A 3.3 kg monitor stands above a robot's deck on a bought tilt hinge, and this part carries it. The deck plate's top is the datum. The hinge's axis lies 397 mm above it; the hinge's back face is 17 mm behind the axis, with four M4 holes 30 x 18 mm apart, centred 5 mm below the axis, and a lip that hangs on an edge 12 mm above it. The plate offers M5 threads 58 mm to either side, 1 and 39 mm ahead of the axis. A flat screen plate, its rear 19 mm ahead of the axis and its lower edge, over the middle 84 mm, 45 mm below it, must stop at 20° back and 5° forward. A console with an 82 mm gap slides on from the front and is held at 237 mm height, 22 mm to either side. Two leads run down inside. Someone may push with 100 N, 562 mm up. Yearly need: 50.

A push of 100 N at 562 mm makes 56 N m at the foot, and two leads want a covered way down. A bent channel of 3 mm steel answers both. It is laser cut and folded, which suits 50 a year, then powder coated.

The channel is 80 mm wide and 35 mm deep, and its cheeks widen to 69 mm near the deck. Where they are narrow, 100 N x 448 mm on a section modulus of 1,900 mm³ makes 24 MPa.

The feet are the weak point. The screws at the lifting side pull with about 560 N each, 15 mm from the bend, which gives some 190 MPa against a yield of 235. Sheet of 2.5 mm would see about 275 MPa there and yield.

The cheeks rise 16 mm above the hinge's axis. The screen plate meets their tops at one end of the tilt and their front edges at the other, so no extra stops are needed.

The part in build123d (millimetres):

```python
"""Neck. z = 0 is the floor that the robot stands on, 776 mm below the deck plate's top; the hinge's axis lies at y = 175, and the front is -y."""

import math
from functools import cache
from build123d import *

wall = 3  # of the deck's shell, which lies under the deck plate
deck_z = 767
sheet, plate = 3, 6  # bent steel, flat aluminium
floor_3 = deck_z + wall + plate
neck_w, neck_front, neck_rear, neck_toe, neck_holes = 80, 160, 195, 126, [(x, y) for x in (-58, 58) for y in (136, 174)]
hinge_z = 1173
console_holes = [(x, 1013) for x in (-22, 22)]  # x, z in the neck's web
ADD = Mode.ADD
CUT = Mode.SUBTRACT
X, Y, Z = Vector(1, 0, 0), Vector(0, 1, 0), Vector(0, 0, 1)


def outline(corners):
    """A face inside corners (u, v) or (u, v, radius)."""
    ends, edges = [], []
    for k, (u, v, *radius) in enumerate(corners):
        here, r = Vector(u, v), radius[0] if radius else 0
        back, on = ((Vector(*corners[(k + step) % len(corners)][:2]) - here).normalized() for step in (-1, 1))
        half = math.radians(back.get_angle(on)) / 2
        reach = r / math.tan(half)
        ends.append((here + back * reach, here + (back + on).normalized() * r * (1 / math.sin(half) - 1), here + on * reach) if r > 0 else (here,))
    for corner, following in zip(ends, ends[1:] + ends[:1]):
        if len(corner) > 1:
            edges.append(Edge.make_three_point_arc(*corner))
        if (following[0] - corner[-1]).length > 1e-4:
            edges.append(Edge.make_line(corner[-1], following[0]))
    face = Face(Wire(edges))
    return face if face.normal_at().Z > 0 else -face


def oblong(u, v, length, width, radius=0):
    return [(u + a * length / 2, v + b * width / 2, radius) for a, b in ((-1, -1), (1, -1), (1, 1), (-1, 1))]


def strip(points, t):
    """The section of bent sheet: t thick to the left of the points, with an inner radius of t."""
    ways = [(Vector(*b) - Vector(*a)).normalized() for a, b in zip(points, points[1:])]
    right, left = [], []
    for point, a, b in zip(points, ways[:1] + ways, ways + ways[-1:]):
        p, turn = Vector(*point) + Vector(-a.Y - b.Y, a.X + b.X) * t / (1 + a.dot(b)), round(a.cross(b).Z)
        right.append((*point, {1: 2 * t, -1: t, 0: 0}[turn]))
        left.append((p.X, p.Y, {1: t, -1: 2 * t, 0: 0}[turn]))
    return right + left[::-1]


def prism(corners, axis, start, end, mode=ADD):
    """Extrudes an outline along an axis; it lies in y z, x z or x y."""
    plane, way = {"x": (Plane.YZ, X), "y": (Plane.XZ, Y), "z": (Plane.XY, Z)}[axis]
    extrude(Pos(way * start) * (plane * outline(corners)), end - start, dir=way, mode=mode)


def pegs(d, starts, way, length, mode=ADD):
    add([Solid.make_cylinder(d / 2, length, Plane(Vector(start), z_dir=way)) for start in starts], mode=mode)


def holes(d, starts, way, depth):
    pegs(d, starts, way, depth, CUT)


def level(points, z):
    return [(x, y, z) for x, y in points]


def square(length, width=None, x=0, y=0):
    return [c[:2] for c in oblong(x, y, length, width or length)]


neck_foot = 68
hinge_up = 12
horn_up = 16
neck_top = hinge_z + hinge_up
hinge_holes = square(30, 18, y=-5)


@cache
def make_neck():
    half, bend = neck_w / 2, 2 * sheet
    foot_end = neck_rear - 11
    with BuildPart() as neck:
        prism(strip([(half, neck_rear - bend - 1), (half, neck_rear), (-half, neck_rear), (-half, neck_rear - bend - 1)], sheet), "z", floor_3 + 14, neck_top)
        for s in (-1, 1):
            foot = strip([(half - sheet, floor_3 + 14), (half - sheet, floor_3), (neck_foot, floor_3)], sheet)
            prism([(s * u, v, r) for u, v, r in foot], "y", neck_toe, foot_end)
            cheek = [(neck_toe, floor_3 + 14), (neck_rear - bend - 1, floor_3 + 14), (neck_rear - bend - 1, hinge_z + horn_up, 2), (neck_front, hinge_z + horn_up, 2),
                     (neck_front, 890, 40), (neck_toe, floor_3 + 30, 10)]
            prism(cheek, "x", *sorted((s * half, s * (half - sheet))))
        holes(4.5, [(x, neck_rear, hinge_z + z) for x, z in hinge_holes], -Y, sheet)
        holes(4.5, [(x, neck_rear, z) for x, z in console_holes], -Y, sheet)
        holes(5.5, level(neck_holes, floor_3), Z, sheet)
    return neck.part


result = make_neck()
```
